In a small servo, a hardened pin of 2.00 mm diameter carries two steel-hubbed gears and is held at each end by a glass-filled nylon housing. At stall the pin pushes sideways with up to 150 N at one end, which is too much for the nylon if it rests there directly, and the nearest gear turns at up to 3,300 rpm against whatever surrounds the pin and must not rub on nylon. Around each pin end the housing offers room 7 mm across, its own wall included, with a pocket 1.2 mm deep; with two ends per servo, 120,000 pieces are needed a year.

The bush has to widen the pin's footing and give the gear a metal face to run on. An outside of 5.0 mm leaves 1 mm of nylon round it. Over about 0.9 mm of full contact, 150 N comes to 150 / (5 x 0.9) = 33 MPa; the bare 2 mm pin would press 2.5 times as hard.

It is 1.3 mm long, so it stands 0.1 mm proud of its 1.2 mm pocket and keeps the gear off the nylon.

Brass C360 runs well against steel in grease and turns quickly from bar. Outside and bore are finished in one holding, because any offset between them would shift the gear centres. The bore is 2.01 mm, a close slip on the pin, with a 0.15 mm lead-in at both ends, so the bush goes in either way up. The outer edges have 0.1 mm chamfers that help it into its seat.

The part in build123d (millimetres):

```python
"""Pin bush. Spreads the centre pin's load in the nylon, and is the thrust face of the gear next to it."""

from build123d import *

UP = (Align.CENTER, Align.CENTER, Align.MIN)
EDGE = 0.1
BORE_LEAD = 0.15
BUSH_D = 5.0
BUSH_L = 1.3
BUSH_BORE = 2.01


def half_section(*corners):
    """A turned outline from (diameter, z) corners, ready to revolve about z."""
    with BuildSketch(Plane.XZ) as sketch:
        Polygon(*[(d / 2, z) for d, z in corners], align=None)
    return sketch.sketch


def through_bore(d, length, mouth=None):
    """The half section of a small bore with a lead-in at both ends."""
    mouth = mouth or d + 2 * BORE_LEAD
    lead = (mouth - d) / 2
    return half_section((0, 0), (mouth, 0), (d, lead), (d, length - lead), (mouth, length), (0, length))


with BuildPart() as bush:
    Cylinder(BUSH_D / 2, BUSH_L, align=UP)
    chamfer(bush.edges().filter_by(GeomType.CIRCLE), EDGE)
    revolve(through_bore(BUSH_BORE, BUSH_L), Axis.Z, mode=Mode.SUBTRACT)

result = bush.part
```
